An outdoor robot's sealed hull has an opening in its tail wall for fitting and servicing the power connections. This part closes it and carries them. The datum is the opening's centre, seen from behind.

1. The opening is 86 wide and 82 high (mm). The wall round it is flat for 58 above and below the centre.
2. Six M5 nuts stand in the wall at x = ±53 and y = -46, 0 and 46. Their 10 mm heads stand 2 proud and set the gap for a sponge gasket.
3. It holds a battery switch (22 mm thread, 38 mm body behind), a charging socket (20 mm thread, 24 mm hexagon nut behind) and a pressure vent (12 mm thread, 15 mm hexagon nut behind).
4. All three must pass through the opening with the part when it is taken off.
5. Hand force on switch and plug; rain, mud and brief immersion.
6. 50 a year.

Everything here lies in one plane, so a flat plate does the job: 5052 aluminium, laser-cut and powder coated, with no folds and no tool.

It measures 124 × 112 mm, which covers the nut heads and stays on the flat of the wall. The thickness is 3 mm. The top and bottom edges have no screw for 106 mm and must still press the sponge; 3 mm is 3.4 times as stiff there as 2 mm.

The switch sits at (-20, -15) and the socket at (23, -15). That leaves 10 mm between the switch body and the socket's nut, and 4 mm from the switch body to the side of the opening, so the loaded panel comes straight out. The vent sits above them at (0, 24).

The unit holes are 0.3 mm over their threads, which keeps the units central under their seals. The six screw holes are 5.5 mm.

The part in FreeCAD (millimetres):

```python
"""Rear panel."""

import FreeCAD as App
import Part
from FreeCAD import Vector

LEFT, RIGHT = 1, -1
SIDES = (LEFT, RIGHT)
CLEAR = {3: 3.4, 4: 4.5, 5: 5.5, 6: 6.6, 8: 9}
PANEL = (124, 112)
PANEL_T = 3
PANEL_SCREWS = [(side * 53, up) for side in SIDES for up in (-46, 0, 46)]
SWITCH_AT, CHARGE_AT, VENT_AT = (-20, -15), (23, -15), (0, 24)
BUTTON_HOLE, VENT_D, CHARGE_D = 22.3, 12, 20


def holes(places, diameter):
    """Round cutters through the panel."""
    return [Part.makeCylinder(diameter / 2, PANEL_T + 2, Vector(x, y, -1)) for x, y in places]


panel = Part.makeBox(*PANEL, PANEL_T, Vector(-PANEL[0] / 2, -PANEL[1] / 2, 0))
corners = [e for e in panel.Edges if abs(e.CenterOfMass.z - PANEL_T / 2) < 0.01]
panel = panel.makeFillet(6, corners)
panel = panel.cut(
    holes(PANEL_SCREWS, CLEAR[5])
    + holes([SWITCH_AT], BUTTON_HOLE)
    + holes([CHARGE_AT], CHARGE_D + 0.3)
    + holes([VENT_AT], VENT_D + 0.3)
)

result = panel
Part.show(result)
```
